The rotor of a drone's outrunner motor hangs on this shaft and lifts it with up to 265 N at 3,900 rpm. Measured up from the lower face of the lower bearing, two 12 mm bore bearings sit at 0 to 8 and 21 to 29 mm, with a spacer of 12.2 mm bore between their inner rings. The rotor's cap has an 11.97 mm bore from 29 to 38.5, with a 0.7 mm chamfer at its upper end, and must be pressed on; above that it opens to a 19 mm recess up to its top at 41. A propeller hub with an 18 mm bore lies on the cap and must be centred. From below, an M6 screw and a 16 mm washer have to clamp the inner rings. Drive torque goes from cap to hub and not through the shaft. Spray mist reaches it. 1,800 a year are wanted.

The shaft aligns the parts and holds the rotor down, so fit and hardness matter more than strength. Round the M6 hole there is 85 mm² of steel, and 265 N is only 3 MPa.

I choose 420 stainless because it resists spray and can still be hardened, here to 50 HRC, so the bearing rings don't wear their seat. It is turned and tapped soft, then hardened and ground to 12 mm.

The head is 17.95 mm across. Its underside rests on the floor of the cap's recess and takes the lift. It stands 4 mm above the cap and centres the propeller hub in the same piece. The lower end stops 0.2 mm short of the bearing's face, so the washer clamps the ring and not the shaft. The M6 thread is blind and 13 mm deep.

The part in CadQuery (millimetres):

```python
"""Motor shaft. The lower face of the lower bearing is at z = 57."""

import math
import cadquery as cq

PITCH = {3: 0.5, 4: 0.7, 5: 0.8, 6: 1.0}
BEARING_BORE = 12
BEARING_Z = (57, 78)
CAP_TOP = 98
CAP_ROOF = 95.5
HUB_BORE = 18
SHAFT_HEAD_D, SHAFT_PILOT = HUB_BORE - 0.05, 4  # the head centres the propeller hub


def tan(angle):
    return math.tan(math.radians(angle))


def tapped(z, m, depth):
    """A tapped hole; a blind one is drilled three pitches deeper than its thread."""
    d, drill_depth = m - PITCH[m], depth + 3 * PITCH[m]
    return lathe([(0, z), (m, z), (m, z + depth), (d, z + depth), (d, z + drill_depth), (0, z + drill_depth + d / 2 / tan(59))])


def lathe(profile):
    """The solid of a closed (diameter, length) profile."""
    return (
        cq.Workplane("XZ")
        .polyline([(d / 2, s) for d, s in profile])
        .close()
        .revolve(360, (0, 0), (0, 1))
    )


SHAFT_PROFILE = [(BEARING_BORE - 1, BEARING_Z[0] + 0.2), (BEARING_BORE, BEARING_Z[0] + 0.7), (BEARING_BORE, CAP_ROOF - 0.5), (BEARING_BORE + 1, CAP_ROOF), (SHAFT_HEAD_D, CAP_ROOF), (SHAFT_HEAD_D, CAP_TOP + SHAFT_PILOT)]

part = lathe([(0, SHAFT_PROFILE[0][1]), *SHAFT_PROFILE, (0, SHAFT_PROFILE[-1][1])])

result = part.cut(tapped(SHAFT_PROFILE[0][1], 6, 13))
```
